Under a pallet deck, a crosswise beam joins two legs and carries the middle one of three conveyor strands, which can press down with 9.2 kN when a 1,500 kg pallet leaves over that end; the outer strands stand on the legs themselves. Measured from its middle and from the strands' underside, it meets each leg with two M10 bolts at 539.5 mm, 34 and 66 mm down, and takes M8 clamp bolts from above at 48 and 489.5 mm to either side, 22.5 mm out from the legs' faces, plus M5 cable clips below at 40, 280 and 520 mm to one side. It should stay within the deck's 1,145 mm width; 300 a year, -30 to +40 °C.

This is a beam loaded in the middle, with bolts to reach on three of its faces, so an open section suits it better than a tube.

I fold a lipped channel from 4 mm S355MC: 100 mm high, 45 mm deep, with 20 mm lips, 1,145 mm long. The back lies against the legs, the top flange carries the strand, and the open side lets a hand in to the nuts. The lips stiffen the flanges where the strand and its clamps press.

Between the leg bolts the span is 1,079 mm, so 9.2 kN makes 9,200 × 1,079 / 4 = 2.5 million N mm. The section modulus is about 23,500 mm³, which gives about 105 MPa, and it sags by about 1 mm.

Twist comes on top. An open channel turns about its shear centre, here some 20 mm behind the back, while the strand presses on the flange about 22.5 mm in front of it: 9,200 × 43 = 0.4 million N mm. If the clamps to the strand don't hold it straight, that adds about 155 MPa at the back's upper corner, so 260 MPa in all. I don't count on the clamps for this, and S235, which yields at 235 MPa, would be about 25 MPa short. That's why the steel is S355MC: it yields at 355 MPa, nearly 1.4 times the stress, and folds to the same shape. It's no stiffer than S235, though. The twist can also let the strand down by nearly 3 mm more, which passes load to the outer strands.

The bolt holes are cut before folding. The clip holes in the lower flange are tapped M5, as the clips bring their own studs.

The part in FreeCAD (millimetres):

```python
"""Bearer, folded from S355MC, as the strand also twists it. x runs along it from its middle, y up from its mid-height, 50 mm below the strands' underside, and z out from the legs' faces."""

import FreeCAD as App
import Part
from FreeCAD import Vector

CLEAR = {5: 5.5, 6: 6.6, 8: 9, 10: 11, 12: 13.5, 14: 15.5, 20: 22}  # ISO 273, medium
CLIP_STUD = (5, 6)
BEARER_CLIP_X = (890, 1130, 1370)
DECK_X, CHAIN_CENTRES = 850, 1075
STRANDS_X = (DECK_X - CHAIN_CENTRES / 2, DECK_X, DECK_X + CHAIN_CENTRES / 2)
STRAND_W = 70
LEG_OUT = (CHAIN_CENTRES + STRAND_W) / 2
STUD_IN = 30
BEARER_H, BEARER_D, BEARER_LIP, BEARER_T, BEARER_L = 100, 45, 20, 4, 1145
BEARER_BOLT = 16
TOE_BOLT = 13
X, Y, Z = Vector(1, 0, 0), Vector(0, 1, 0), Vector(0, 0, 1)
BOTH = (-1, 1)


def rods(axis, spots, d, a, b):
    """Cylinders along "x", "y" or "z" from a to b; spots give the other two coordinates in the order x, y, z."""
    k = "xyz".index(axis)
    return [Part.makeCylinder(d / 2, b - a, Vector(*p[:k], a, *p[k:]), (X, Y, Z)[k]) for p in spots]


def drill(shape, axis, spots, d, a=-3000, b=3000):
    return shape.cut(rods(axis, spots, d, a, b))


def rounded_bar(length, w, z0, z1, r):
    """A bar along x, centred on x and y, with its four long edges rounded."""
    bar = Part.makeBox(length, w, z1 - z0, Vector(-length / 2, -w / 2, z0))
    return bar.makeFillet(r, [e for e in bar.Edges if e.BoundBox.XLength > length / 2])


def channel(w, d, t, r, lip, length):
    """A folded channel along x, its back on z = 0, bent with inside radius r."""
    outside = rounded_bar(length, w, 0, d, r + t)
    inside = rounded_bar(length + 20, w - 2 * t, t, d - t, r)
    mouth = Part.makeBox(length + 20, w - 2 * lip, d, Vector(-length / 2 - 10, lip - w / 2, d / 2))
    return outside.cut(inside).cut(mouth)


LEG_BOLT_X = LEG_OUT - STUD_IN - 3
TOES = [(0, 1), (1, -1), (1, 1), (2, -1)]  # strand, and the side of it on which a toe clamp stands


def make_lower_rail():
    p = channel(BEARER_H, BEARER_D, BEARER_T, BEARER_T, BEARER_LIP, BEARER_L)
    return drill(p, "z", [(e * LEG_BOLT_X, s * BEARER_BOLT) for e in BOTH for s in BOTH] + [(0, 0)], CLEAR[10])


p = make_lower_rail()
p = drill(p, "y", [(STRANDS_X[k] - DECK_X + s * (STRAND_W / 2 + TOE_BOLT), BEARER_D / 2) for k, s in TOES], CLEAR[8], a=0)
p = drill(p, "y", [(x - DECK_X, BEARER_D / 2) for x in BEARER_CLIP_X], CLIP_STUD[0], b=0)

result = p.removeSplitter()
Part.show(result)
```
